A robot's main switch, three buttons and a sounder must stay on the frame when its cover comes off.

- Datum: the first of three M5 threads in the frame's flat top. The others are at x 77 and 187, all at y 0.
- The five controls have M22 barrels and stand upright at y 92: x 27 (main switch), 72, 106, 140 and 174. Their seat is at z 98.
- The main switch hangs 52 mm below its seat, the others 30.
- The cover's underside is at z 100. Its window round the controls runs from x −3 to 195 and from y 27 to 120.
- The scanner's upright sheet shield runs along y 119 from x 183 to 251. Its top is at z 93.
- A 9 mm battery lead runs along y at x 32, z 18, and must pass.
- The battery's plug ends at y −14. A cover post, 9 mm across, stands at (−23, 47).
- A hand presses with up to 150 N.
- Dry indoor use. 300 robots a year, one set of controls each.

The controls stand 92 mm beyond the only fixing line, with free space needed below for their barrels. A folded Z of 3 mm S235 gives that: toe, upright web, shelf. It is laser-cut and bent twice.

A hand pressing with 150 N acts 75 mm from the web: 11.3 N m. The web's weakest section is beside the lead's opening, where 174 of its 214 mm remain: 43 MPa. The shelf's edge gives about 2 mm, downward, away from the cover. But the scanner's shield stands with its top only 2 mm below the shelf's underside, so a hard press could land a full corner on it. The shelf's corner is therefore cut away there, 32 × 9 mm, from x 171 and y 116 outward. The shelf then ends 3 mm short of the shield's face and goes down beside it; the web leans only about 0.6 mm that way under the same hand. The sounder's nut keeps 8 mm of shelf beside it. The cut leaves a slit 4 mm wide and 24 long in the cover's window, too narrow for a finger.

The shelf's top is at z 98, so 2 mm stays free under the cover. Its five holes are 22.3 mm.

The lead's opening is 40 wide and reaches 38 above the frame. It runs out through the toe, so the bracket drops over a lead that is already in place. That leaves a narrow tab for the first screw and a long toe for the other two.

The end near the cover post stops 7 mm short of it.

The part in CadQuery (millimetres):

```python
"""Control bracket, drawn in the robot's coordinates: the brief's datum, the first M5 thread, lies at (-217, 603, 107)."""

import cadquery as cq

CLEAR = {3: 3.4, 4: 4.5, 5: 5.5, 6: 6.6, 8: 9, 10: 11, 12: 13.5, 16: 17, 20: 20.5}
BRIDGE_T = 12
CASTOR_H = 95
CASTOR_TOP = CASTOR_H + BRIDGE_T
WALL = 3
DECK_Z = 210
STOP_D = 22
CONTROLS_Y = 695
ISOLATOR_X = -190
BUTTONS_X = (-145, -111, -77)
SOUNDER_X = -43
CONSOLE_X, CONSOLE_Y, CONSOLE_T, CONSOLE_TOP = (-228, -14), (594, 621, 728), 3, DECK_Z - WALL - 2  # the controls' bracket on the frame: toe, web and far edge
SHIELD_NOTCH = (32, 9)  # cut from the shelf's corner, which would strike the scanner's shield under a hard press


def grid(xs, ys):
    return [(x, y) for x in xs for y in ys]


CONTROLS = grid((ISOLATOR_X, *BUTTONS_X, SOUNDER_X), [CONTROLS_Y])
CONSOLE_HOLES = grid((-217, -140, -30), [CONSOLE_Y[0] + 9])


def bend(y, z):
    """The edge along X through (y, z)."""
    return cq.selectors.NearestToPointSelector((sum(CONSOLE_X) / 2, y, z))


t, (toe, web, edge), top = CONSOLE_T, CONSOLE_Y, CONSOLE_TOP - CONSOLE_T

# the folded sheet, with inside radius t
bracket = (
    cq.Workplane("YZ", origin=(CONSOLE_X[0], 0, 0))
    .polyline([
        (toe, CASTOR_TOP),
        (web, CASTOR_TOP),
        (web, top),
        (edge, top),
        (edge, CONSOLE_TOP),
        (web - t, CONSOLE_TOP),
        (web - t, CASTOR_TOP + t),
        (toe, CASTOR_TOP + t),
    ])
    .close()
    .extrude(CONSOLE_X[1] - CONSOLE_X[0])
    .edges(bend(web - t, CASTOR_TOP + t) + bend(web, top))
    .fillet(t)
    .edges(bend(web, CASTOR_TOP) + bend(web - t, CONSOLE_TOP))
    .fillet(2 * t)
)

# the battery's plus lead
lead = (
    cq.Workplane("XZ", origin=(ISOLATOR_X + 5, web, CASTOR_TOP))
    .rect(40, 76)
    .extrude(web - toe)
    .edges("|Y")
    .fillet(10)
)

# the scanner's shield
shield = (
    cq.Workplane("XY", origin=(CONSOLE_X[1], edge, top))
    .rect(2 * SHIELD_NOTCH[0], 2 * SHIELD_NOTCH[1])
    .extrude(t)
    .edges("|Z")
    .fillet(3)
)

screws = (
    cq.Workplane("XY", origin=(0, 0, CASTOR_TOP))
    .pushPoints(CONSOLE_HOLES)
    .circle(CLEAR[5] / 2)
    .extrude(t)
)
controls = (
    cq.Workplane("XY", origin=(0, 0, top))
    .pushPoints(CONTROLS)
    .circle((STOP_D + 0.3) / 2)
    .extrude(t)
)

result = bracket.cut(lead).cut(shield).cut(screws).cut(controls)
```
